Six live terminals of a transformer need an insulating support across the front of the case. It rests on two earthed steel bridges.

From the middle of the case:
- The bridges are flat on top from 223 to 273 mm each side, with an M6 thread at ±243 mm. Nothing supports the part between them.
- Terminals are 42 mm wide, at ±34.5, ±103.5 and ±172 mm, each on one M6 through bolt.
- Under each terminal run two lengthwise ribs, 6 mm deep and 23.4 mm over their outer faces. The part must use them to stop the terminal turning.
- If the part is hollow, packers can be cut to fill it under the terminals.
- Leads rise 24 mm behind the bolt line and need 6 mm either side of their centres.
- Someone tightening a lug may push with 100 N at mid-span.

Build quantity: 1,000 a year.

One straight section can insulate, span the gap and stop the terminals turning: a channel with its open side up. Pultruded glass-polyester comes in that form, so the rail is only sawn to 512 mm and drilled in a jig.

It is 30 mm wide and 14 high with 3 mm walls. The channel is 24 mm wide inside, so the ribs drop in with 0.3 mm of play each side and bear on the walls when a bolt is turned. The rear edge is 15 mm from the bolt line, clear of the leads.

Eight 6.6 mm holes take six terminal bolts and two bridge screws. Outer terminals end 30 mm short of the bridges.

A 100 N push at mid-span gives 12 Nm on about 270 mm³, or 45 MPa, which is safe. It also bends the rail about 5 mm, so lug bolts should be held with a second spanner.

The part in CadQuery (millimetres):

```python
"""Terminal rail."""

import cadquery as cq

BOTH = (-1, 1)
M6_CLEAR = 6.6
RAIL_L = 512
RAIL_W = 30
RAIL_H = 14
RAIL_T = 3
RAIL_SCREW_X = 243
X_PITCH = 69
H_X = 172
X_PLACES = [(k - 1.5) * X_PITCH for k in range(4)]  # X1, X3, X2, X4
RAIL_HOLES = sorted(X_PLACES + [s * x for s in BOTH for x in (H_X, RAIL_SCREW_X)])

channel = (
    cq.Workplane("XY")
    .workplane(offset=RAIL_T)
    .rect(RAIL_L, RAIL_W - 2 * RAIL_T)
    .extrude(RAIL_H)
)
holes = (
    cq.Workplane("XY")
    .pushPoints([(x, 0) for x in RAIL_HOLES])
    .circle(M6_CLEAR / 2)
    .extrude(RAIL_H)
)

rail = (
    cq.Workplane("XY")
    .rect(RAIL_L, RAIL_W)
    .extrude(RAIL_H)
    .cut(channel)
    .cut(holes)
)

result = rail
```
